Needed 3,000,000 times a year, this tray of a biopsy cassette keeps six samples of up to 8 x 6 x 3 mm apart in solvent and wax baths at up to 65 °C, drains freely, loses no fragment above 0.4 mm, and then backs the wax block in a clamp that presses lengthwise with 50 N. Clamp and baskets take 41 x 28.5 x 6 mm within 0.3, and a printer marks a 45° face at the front. From the middle of the front lower edge (y rearward, z up), the lid rests at z 6 and turns on two R0.9 bumps at x ±12.6, y 9.9, z 4.75, under a 25.6 mm nose rounded to R2.35 about them; its 4.6 mm wide hook reaches forward to y 39.45 with its back at z 3.83, and Ø0.8 pegs drop in 0.7 at x ±12.9, y 22.15 and 30.75.

Solvents, hot wax and the volume point to injection-moulded acetal, which also sinks in the baths. Two columns of three cells split the latch box between the rear pair, which keep 9.3 x 6.8 mm clear at the floor.

The floor is 0.8 mm thick, with 0.26 mm square holes that widen upward, so pins release and wax plugs lock. At a pitch of 0.72 mm the mesh is 13% open; closer holes would flow better but leave thinner webs.

R1 sockets give the bumps 0.1 mm of play. Grooves beneath let out the steel that forms their lips, and at 1.3 mm there they are too narrow for the bumps. The bay starts 0.2 mm ahead of the nose, and its drain slots run lengthwise, along the clamp's force.

A window open to the underside leaves a bar 2.2 mm high for the hook, without a side slide. The writing end is hollow, with a 0.9 mm shell, because a solid wedge would sink under the print. Rear ears bring the length to 41.2 mm.

The part in build123d (millimetres):

```python
"""Base."""

from build123d import *

WIDTH, LENGTH, HEIGHT = 28.5, 40.1, 6
WALL, CORNER_R = 1.25, 0.8
DRAFT, LEAST_DRAFT, SHUT_OFF_DRAFT = 1, 0.5, 3
PLAY = 0.2  # between base and lid, each moulded within 0.1
INNER_W = WIDTH - 2 * WALL
EAR_W, EAR_L, EAR_H, EAR_R, EAR_EDGE_R = 3.7, 1.1, 2.3, 0.6, 0.5
SLOPE, SLOPE_EDGE_R = 4.8, 0.4
TOE_H = HEIGHT - SLOPE
SHELL = 0.9  # wall round the hollow under the slope
VENT_W, VENT_L, VENT_Y, VENT_XS = 1.2, 0.8, 5.85, (-8.4, -6.4, 6.4, 8.4)
DIVIDER, CELL_PITCH, FIRST_DIVIDER_Y = 0.9, 8.6, 13.55
DIVIDER_YS = [FIRST_DIVIDER_Y + i * CELL_PITCH for i in range(3)]
CELL_YS = [y + CELL_PITCH / 2 for y in DIVIDER_YS]
CELL_W, CELL_L = (INNER_W - DIVIDER) / 2, CELL_PITCH - DIVIDER
CELL_R, FLOOR_R = 0.4, 0.15
CELL_X, INNER_REAR = (DIVIDER + CELL_W) / 2, CELL_YS[-1] + CELL_L / 2
BOSS_D, SIDE_BOSS_D, SIDE_BOSS_X, BOSS_HOLE_D = 2.5, 2.3, 12.9, 1.2
CENTRE_BOSSES = [(0, y) for y in DIVIDER_YS]
SIDE_BOSSES = [(side * SIDE_BOSS_X, y) for y in DIVIDER_YS[1:] for side in (-1, 1)]
HOLE = 0.26
FLOOR_HOLE_DRAFT = 1.5
HOLE_PITCH = 0.72
MESH_T = 0.8
FLOOR_COLUMNS, FLOOR_ROWS, FLOOR_MARGIN = 17, 10, 0.5
BAY_FRONT, BAY_REAR, BAY_R = 7.35, FIRST_DIVIDER_Y - DIVIDER / 2, 0.3
BAY_RIB_H = 2.2
SLOT_W, SLOT_L, SLOT_PITCH, SLOTS = 1, 4, 2, 5  # flow slots each side of the rib
PIVOT_Y, PIVOT_DROP = 9.9, 1.25
PIVOT_Z = HEIGHT - PIVOT_DROP
SOCKET_R, SOCKET_X = 1, 12.6
GROOVE_W, GROOVE_INNER_X, GROOVE_OUTER_X = 1.7, 12.2, 13.65  # at the tray's underside
NOTCH_L, NOTCH_DEPTH, NOTCH_H, NOTCH_R, NOTCH_ANGLE = 2.4, 0.28, 1.4, 0.4, 13
BOX_W, BOX_FRONT, BOX_WALL, SILL_H = 7, 35.3, 0.8, 0.8
WINDOW_W, WINDOW_H, RECESS, BAR_H = 5.6, 5.2, 0.15, 2.2
SILL_Y, CATCH_LAND, RAMP_L, RAMP_H = 38.3, 0.25, 0.4, 1.7
BAR_Y, CATCH_Z = LENGTH - RECESS, HEIGHT - BAR_H


def downward(sketch, z, depth, angle=DRAFT, radius=0):
    """Each face of the sketch, extruded down from height z with draft; radius rounds the lower edges."""
    prisms = []
    for face in sketch.faces():
        with BuildPart() as prism:
            extrude(Pos(Z=z) * face, -depth)
            draft(prism.faces().filter_by(Axis.Z, reverse=True), Plane.XY.offset(z), -angle)
            if radius:
                fillet(prism.edges().group_by(Axis.Z)[0], radius)
        prisms.append(prism.part)
    return prisms


def crosswise(profile, width, angle):
    """A side profile, extruded to that width at z = 0; a positive draft angle narrows it upward."""
    with BuildPart() as prism:
        extrude(profile, width / 2, both=True)
        draft(prism.faces().filter_by(Axis.X), Plane.XY, angle)
    return prism.part


def both_sides(points):
    return [(side * x, y) for x, y in points for side in (-1, 1)]


def band(width, front, rear, radius=0):
    """A rectangle on the centre line, from y = front to y = rear."""
    with BuildSketch() as shape:
        with Locations((0, (front + rear) / 2)):
            Rectangle(width, rear - front)
        if radius:
            fillet(shape.vertices(), radius)
    return shape.sketch


def cell_outlines(inset=0):
    """The six cells, round the bosses and the latch box, drawn in from their walls by inset."""
    with BuildSketch() as cells:
        with Locations(both_sides((CELL_X, y) for y in CELL_YS)):
            Rectangle(CELL_W - 2 * inset, CELL_L - 2 * inset)
        with Locations(CENTRE_BOSSES):
            Circle(BOSS_D / 2 + inset, mode=Mode.SUBTRACT)
        with Locations(SIDE_BOSSES):
            Circle(SIDE_BOSS_D / 2 + inset, mode=Mode.SUBTRACT)
        add(band(BOX_W + 2 * inset, BOX_FRONT - inset, LENGTH), mode=Mode.SUBTRACT)
        fillet(cells.vertices(), CELL_R)
    return cells.sketch


def window():
    """The recess and the opening in the rear wall, which leave the catch bar with a bevelled underside."""
    with BuildSketch(Plane.YZ) as profile:
        Polygon((SILL_Y, 0), (LENGTH + EAR_L, 0), (LENGTH, HEIGHT), (BAR_Y, HEIGHT), (BAR_Y, CATCH_Z), (BAR_Y - CATCH_LAND, CATCH_Z),
                (INNER_REAR, WINDOW_H), (INNER_REAR - PLAY, WINDOW_H), align=None)
    return crosswise(profile.sketch, WINDOW_W, DRAFT)


def grooves(height):
    """A groove rises into each socket, narrower than the bump; the steel that forms the socket's lip leaves through it."""
    with BuildSketch(Plane.YZ) as profile:
        with Locations((PIVOT_Y, 0)):
            Trapezoid(GROOVE_W, height, 90 - SHUT_OFF_DRAFT, align=(Align.CENTER, Align.MIN))
    return crosswise(profile.sketch, 2 * GROOVE_OUTER_X, LEAST_DRAFT) - crosswise(profile.sketch, 2 * GROOVE_INNER_X, -SHUT_OFF_DRAFT)


def mesh_hole(angle):
    """Built downward from the mesh's outer face at z = 0, then turned over in the floor, to rise into the cell."""
    with BuildSketch() as square:
        Rectangle(HOLE, HOLE)
    return downward(square, 0, MESH_T + PLAY, -angle)


def floor_holes():
    """A grid in each cell, without its corner holes and clear of the latch box."""
    grid = [(i, j) for i in range(FLOOR_COLUMNS) for j in range(FLOOR_ROWS)
            if 0 < i < FLOOR_COLUMNS - 1 or 0 < j < FLOOR_ROWS - 1]
    points = [(CELL_X + (i - (FLOOR_COLUMNS - 1) / 2) * HOLE_PITCH, y + (j - (FLOOR_ROWS - 1) / 2) * HOLE_PITCH)
              for y in CELL_YS for i, j in grid]
    return both_sides((x, y) for x, y in points if x > BOX_W / 2 + FLOOR_MARGIN or y < BOX_FRONT - FLOOR_MARGIN)


slope = Plane((0, 0, TOE_H), x_dir=(1, 0, 0), z_dir=(0, -1, 1))
hole = mesh_hole(FLOOR_HOLE_DRAFT)
with BuildPart() as base:
    # Body and writing face
    with BuildSketch(mode=Mode.PRIVATE) as outline:
        add(band(WIDTH, 0, LENGTH, CORNER_R))
    add(downward(outline, HEIGHT, HEIGHT))
    split(bisect_by=slope, keep=Keep.BOTTOM)
    fillet(base.faces().filter_by(slope)[0].edges().sort_by(Axis.Z)[:-1], SLOPE_EDGE_R)

    # Ears
    with BuildSketch(mode=Mode.PRIVATE) as ears:
        with Locations(both_sides([((WIDTH - EAR_W) / 2, 0)])):
            add(band(EAR_W, INNER_REAR - EAR_R, LENGTH + EAR_L, EAR_R))
    add(downward(ears, HEIGHT, EAR_H, radius=EAR_EDGE_R))

    # Hollow under the slope
    with BuildPart(mode=Mode.SUBTRACT):
        extrude(band(INNER_W, SHELL, BAY_FRONT - SHELL), HEIGHT - SHELL, taper=DRAFT)
        split(bisect_by=slope.offset(-SHELL), keep=Keep.BOTTOM)

    # Vents
    with BuildSketch(Plane.XY.offset(HEIGHT - SHELL)):
        with Locations([(x, VENT_Y) for x in VENT_XS]):
            Rectangle(VENT_W, VENT_L)
    extrude(amount=SHELL, taper=DRAFT, mode=Mode.SUBTRACT)

    # Six cells; the bosses where the dividers meet are cored right through, so that they drain
    add(downward(cell_outlines(), HEIGHT, HEIGHT - MESH_T, radius=FLOOR_R), mode=Mode.SUBTRACT)
    with BuildSketch(mode=Mode.PRIVATE) as boss_holes:
        with Locations(CENTRE_BOSSES + SIDE_BOSSES):
            Circle(BOSS_HOLE_D / 2)
    add(downward(boss_holes, HEIGHT, HEIGHT), mode=Mode.SUBTRACT)

    # Hinge bay with its rib and flow slots
    with BuildSketch(mode=Mode.PRIVATE) as bay:
        add(band(INNER_W, BAY_FRONT, BAY_REAR))
        with Locations(CENTRE_BOSSES[0]):
            Circle(BOSS_D / 2, mode=Mode.SUBTRACT)
        fillet(bay.vertices(), BAY_R)
    add(downward(bay, HEIGHT, HEIGHT - MESH_T, radius=FLOOR_R), mode=Mode.SUBTRACT)
    with BuildSketch(Plane.XY.offset(MESH_T)):
        add(band(DIVIDER, BAY_FRONT, FIRST_DIVIDER_Y - BOSS_HOLE_D / 2))
    extrude(amount=BAY_RIB_H - MESH_T, taper=DRAFT)
    with BuildSketch(mode=Mode.PRIVATE) as slots:
        with Locations(both_sides([(CELL_X, (BAY_FRONT + BAY_REAR) / 2)])):
            with GridLocations(SLOT_PITCH, 0, SLOTS, 1):
                Rectangle(SLOT_W, SLOT_L)
    add(downward(slots, MESH_T, MESH_T), mode=Mode.SUBTRACT)

    # Sockets, with lead-in notches above and grooves below
    with BuildSketch(mode=Mode.PRIVATE) as notches:
        with Locations((0, PIVOT_Y)):
            RectangleRounded(INNER_W + 2 * NOTCH_DEPTH, NOTCH_L, NOTCH_R)
    add(downward(notches, HEIGHT, NOTCH_H, NOTCH_ANGLE), mode=Mode.SUBTRACT)
    with Locations([Location((side * SOCKET_X, PIVOT_Y, PIVOT_Z), (0, 0, 90 + side * 90)) for side in (-1, 1)]):
        Sphere(SOCKET_R, mode=Mode.SUBTRACT)
    add(grooves(PIVOT_Z), mode=Mode.SUBTRACT)

    # The latch box and the window leave the catch bar between them; a ramp leads the hook over it
    add(downward(band(BOX_W - 2 * BOX_WALL, BOX_FRONT + BOX_WALL, INNER_REAR), HEIGHT, HEIGHT - SILL_H), mode=Mode.SUBTRACT)
    add(window(), mode=Mode.SUBTRACT)
    with BuildSketch(Plane.YZ):
        Polygon((BAR_Y - RAMP_L, HEIGHT), (BAR_Y, HEIGHT - RAMP_H), (LENGTH, HEIGHT - RAMP_H), (LENGTH, HEIGHT), align=None)
    extrude(amount=WINDOW_W / 2, both=True, mode=Mode.SUBTRACT)

    # Mesh floors
    with Locations(floor_holes()):
        add(hole, rotation=(180, 0, 0), mode=Mode.SUBTRACT)

result = base.part
```
